Each nozzle of a spraying drone hangs below its motor on a rigid support, with the hose led down inside. Design that support. Heights are measured from the arm's axis, downward.

- Top: enters a socket of 14.1 mm bore, open at 65.5 mm and closed at 37.5 mm. A 3 mm pin crosses the socket at 53.5 mm, square to the arm.
- Bottom: a nozzle's collar of 14 mm bore grips the last 10 mm, ending at 190 mm. The spray leaves at 250 mm.
- A 6 mm hose comes from the side of the drone's body, sloping steeply down. It must enter at about 93 mm, run down inside and push into the nozzle's 6 mm bore, just below the support's end.
- A 50 N sideways knock at the spray tip must not bend it.
- Farm chemicals and daily washing.
- 2,000 a year.

Both ends call for a 14 mm round, and the hose needs a hollow, so the part is a length of 14 x 1 mm tube, 152.5 mm long. Its 12 mm bore passes the 6 mm hose easily. I use 6061, anodised against the chemicals.

The hose enters through a slot milled in one wall, on the side of the body. It is 7 mm wide, just over the hose, and 26 mm long so that the hose can slope in without a kink. The opposite wall stays whole.

The slot is the weak section. The knock there gives 50 N x 167 mm = 8.35 N m on a section modulus of about 70 mm³, or 120 MPa, less than half of the metal's yield strength.

A 3 mm hole is reamed across both walls for the pin, at right angles to the slot. The edges are brushed, since the hose rubs on them.

Wash water and spray run in at the slot, and the nozzle closes the bottom, so without a drain up to 84 mm of liquid would stand between 106 and 190 mm. A 4 mm hole through the slotted wall at 177 mm, just above the collar, lets it out. That leaves at least the last 11 mm wet, and the knock gives only about 40 MPa at the hole.

CAD program (build123d, mm):

```python
"""Drop rod. z = 0 is the arm's axis and z points up, so heights below the arm are negative; the drone's body lies toward -x."""

import math
from collections import namedtuple
from build123d import *

FOOT = (Align.CENTER, Align.CENTER, Align.MIN)
POD_DEPTH = 21.5
ROD_SOCKET_L = 44
ROD_SOCKET_BORE = 28
ROD_PIN = (3, 18, -32)
ROD_D, ROD_WALL, ROD_END, ROD_SLOT_Z, ROD_SLOT = 14, 1, -190, -93, (7, 26)
ROD_DRAIN_D, ROD_DRAIN_Z = 4, -177  # just above the nozzle's collar
ROD_TOP = -POD_DEPTH - ROD_SOCKET_L + ROD_SOCKET_BORE


def tan(angle):
    return math.tan(math.radians(angle))


Hole = namedtuple("Hole", "at along d depth tap tap_depth ream countersink", defaults=(0, 0, 0, 0))


def reamed(at, along, d, depth):
    return Hole(at, along, d - 0.2, depth, ream=d)


def drill(holes):
    """Cuts drilled holes, with their points, into the part being built."""
    with BuildPart() as bits:
        for hole in holes:
            mouth, r = Plane(hole.at, z_dir=hole.along), (hole.ream or hole.d) / 2
            with Locations(mouth.offset(-0.2)):
                Cylinder(r, hole.depth + 0.2, align=FOOT)
                if hole.tap:
                    Cylinder(hole.tap / 2, hole.tap_depth + 0.2, align=FOOT)
            with Locations(mouth.offset(hole.depth)):
                Cone(r, 0, r / tan(59), align=FOOT)
            if hole.countersink:
                with Locations(mouth.offset(-0.2)):
                    Cone(hole.countersink / 2 + 0.2, r, hole.countersink / 2 + 0.2 - r, align=FOOT)
    add(bits.part, mode=Mode.SUBTRACT)


def tube(d, wall, start, end, plane=Plane.XY):
    with BuildPart() as piece:
        with BuildSketch(plane.offset(start)):
            Circle(d / 2)
            Circle(d / 2 - wall, mode=Mode.SUBTRACT)
        extrude(amount=end - start)
    return piece.part


ROD_HOLES = [reamed((0, ROD_D / 2, ROD_PIN[2] - POD_DEPTH), (0, -1, 0), ROD_PIN[0], ROD_D + 2),
             Hole((-ROD_D / 2, 0, ROD_DRAIN_Z), (1, 0, 0), ROD_DRAIN_D, ROD_WALL + 1)]  # the drain goes through the slotted wall only

with BuildPart() as drop:
    add(tube(ROD_D, ROD_WALL, ROD_END, ROD_TOP))
    with BuildSketch(Plane.YZ):  # the hose goes in here
        with Locations((0, ROD_SLOT_Z)):
            SlotOverall(ROD_SLOT[1], ROD_SLOT[0], rotation=90)
    extrude(amount=-ROD_D, mode=Mode.SUBTRACT)
    drill(ROD_HOLES)

result = drop.part
```
